Between the drawer and the tall door of a wardrobe's side bay, a cross-piece closes the frame and covers the front edge of the deck behind it; with two bays, that makes 300 a year. Heights are from the floor and depths from the door faces: the drawer front ends at 267 mm and the door begins at 298 mm, both wanting about 3 mm of air, while the 18 mm deck has its upper face at 295 mm and its front edge 45 mm back. The posts stand 532 mm apart, each with a housing 5 mm deep and 25.2 mm high, centred at 282.5 mm, and their rounded noses start 5 mm outside the opening and reach at least 18 mm forward; the deck may carry 25 kg.

The two gaps settle the height: 25 mm, from 270 to 295 mm, level with the deck so that nothing catches when the bay is swept out. The rail hangs 7 mm below the deck and hides its plywood edge completely.

It is a plain mahogany bar, 53 mm from front to back, glued along the deck's edge, where it also stiffens it. It stands 8 mm proud of the door faces, well inside the posts' noses, so it reads as part of the frame.

The length is 541.6 mm: 532 mm of opening plus two 5 mm housings, less 0.4 mm so that the bar never holds the posts apart. In front of the housings the same square ends run up to the noses. No shaping is needed, only planing and a cut to length.

The part in CadQuery (millimetres):

```python
"""Side rail. z = 0 is its upper face, 295 mm above the floor; y = 0 is the door faces, and y runs to the rear."""

import cadquery as cq

WIDTH, CENTRE_BAY = 2000, 754
END_PLAY = 0.4
GAP = 3
INNER_POST, POST_FLAT = 50, 5  # the flat lies beside the half-round nose
POST_BACK = 45
POST_LIP = 9
RAIL = 25
RAIL_PROUD = 8
HALF = WIDTH / 2
POST_X = CENTRE_BAY / 2
OUTER_POST = INNER_POST - POST_LIP
TALL_INNER = POST_X + INNER_POST + GAP
TALL_OUTER = HALF - OUTER_POST - GAP
LARGE_W = TALL_OUTER - TALL_INNER

opening = LARGE_W + 2 * GAP
x = opening + 2 * POST_FLAT - END_PLAY

result = (
    cq.Workplane("XY", origin=(0, -RAIL_PROUD, -RAIL))
    .box(x, RAIL_PROUD + POST_BACK, RAIL, centered=(True, False, False))
)
```
